A robot's sonar board has to stand upright on a small servo and sweep 90 degrees each way. Please design what joins them. To the children it should read as a face.

Servo horn: a 7 mm hub with two arms, one to each side, 16 mm long and 1.5 thick. The hub reaches 2.5 below the arms. Each arm has small holes at 6.5, 9, 11.5 and 14 mm from the axis, which can be opened for M1.6. The servo's gear cover lies 0.6 below the hub's end and reaches 9.2 mm from the axis.

Sonar board: 45 wide, 20 high, with two cans 16 across and 12 long, 26 apart, facing forward. Its screw holes are ±20.5 across and ±8 up from the middle of the cans. Four solder joints, in a row 10.2 wide, stand 1.4 proud on the cans' side, 8 above the middle.

Stay within 36 mm of the axis. 4,000 a year, indoors.

One strip of 2.5 mm acrylic does it, lasered flat and bent up warm along a single line. The sheet fills the hub's drop below its arms, so the arms lie flat on the foot and the hub sits in a 7.3 mm hole.

The foot's two bolt holes are 11.5 mm from the axis. At 9 mm the nuts underneath would hit the servo's gear cover; at 11.5 their corners pass it by about 0.4 mm. At 14 only 1 mm of the 32 mm wide foot would be left outside the hole.

The upright's back face stands 15 mm ahead of the axis, with the middle of the cans 17.5 mm above the foot's underside. The board screws on behind, and its cans look through 16.6 mm holes with 9.4 mm of sheet between them. A slot of 3.4 x 10.8 mm clears the solder joints, so the board lies flat.

Two ears at the top, 49 mm across, turn the cans into eyes.

CAD program (CadQuery, mm):

```python
"""Sonar bracket."""

import cadquery as cq

M1_6_HOLE = 2
HEAD_T = 2.5
HORN_HUB = 7
HORN_SCREW_Y = 11.5
MASK_X, CAN_RISE, BEND_R, FOOT_BACK, FOOT_W = 15, 15, 2.5, 6.2, 32
MASK_CORNERS = ((21.5, BEND_R - CAN_RISE, 4), (25.5, -6, 14), (25, 5, 14), (23.3, 10, 8), (26, 20.5, 2.8), (13, 15, 8))  # half width, height, radius
MASK_BACK = cq.Plane(origin=(-MASK_X, 0, HEAD_T + CAN_RISE), xDir=(0, 0, 1), normal=(-1, 0, 0))
CAN_D = 16
CAN_PITCH = 26
GRID = 2.54
SONAR_HEADER = 8
SONAR_HOLES = [(x, y) for x in (-8, 8) for y in (-20.5, 20.5)]


def symmetric_outline(corners):
    """A face through corners (x, y, radius) and their mirror images in y."""
    points = [(x, -y, r) for x, y, r in corners] + list(corners[::-1])
    outline = cq.Sketch().polygon([p[:2] for p in points + points[:1]])
    for x, y, r in points:
        outline = outline.vertices(cq.selectors.NearestToPointSelector((x, y, 0))).fillet(r).reset()
    return outline


def mask_plate():
    """The bracket above its bend, about the middle of the cans, with x toward the ears."""
    outline = symmetric_outline([(x, y, r) for y, x, r in MASK_CORNERS])
    holes = (
        cq.Workplane(MASK_BACK)
        .rarray(1, CAN_PITCH, 1, 2)
        .circle(CAN_D / 2 + 0.3)
        .pushPoints(SONAR_HOLES)
        .circle(M1_6_HOLE / 2)
        .extrude(HEAD_T)
    )
    header = (  # clears the header's solder joints
        cq.Workplane(MASK_BACK)
        .moveTo(SONAR_HEADER, 0)
        .rect(3.4, 4 * GRID + 0.6)
        .extrude(HEAD_T)
        .edges("|X")
        .fillet(1)
    )
    return cq.Workplane(MASK_BACK).placeSketch(outline).extrude(HEAD_T).cut(holes).cut(header)


def foot_plate():
    """The bracket behind its bend, about the servo's axis."""
    holes = (
        cq.Workplane("XY")
        .circle(HORN_HUB / 2 + 0.15)
        .rarray(1, 2 * HORN_SCREW_Y, 1, 2)
        .circle(M1_6_HOLE / 2)
        .extrude(HEAD_T)
    )
    return (
        cq.Workplane("XY")
        .moveTo((FOOT_BACK + BEND_R - MASK_X) / 2, 0)
        .rect(MASK_X - BEND_R + FOOT_BACK, FOOT_W)
        .extrude(HEAD_T)
        .edges("|Z and >X")
        .fillet(2)
        .cut(holes)
    )


bend = (
    cq.Workplane("YZ", origin=(BEND_R - MASK_X, 0, 0))
    .moveTo(0, HEAD_T / 2)
    .rect(FOOT_W, HEAD_T)
    .revolve(90, (0, HEAD_T + BEND_R, 0), (1, HEAD_T + BEND_R, 0))
)

result = foot_plate().union(bend).union(mask_plate())
```
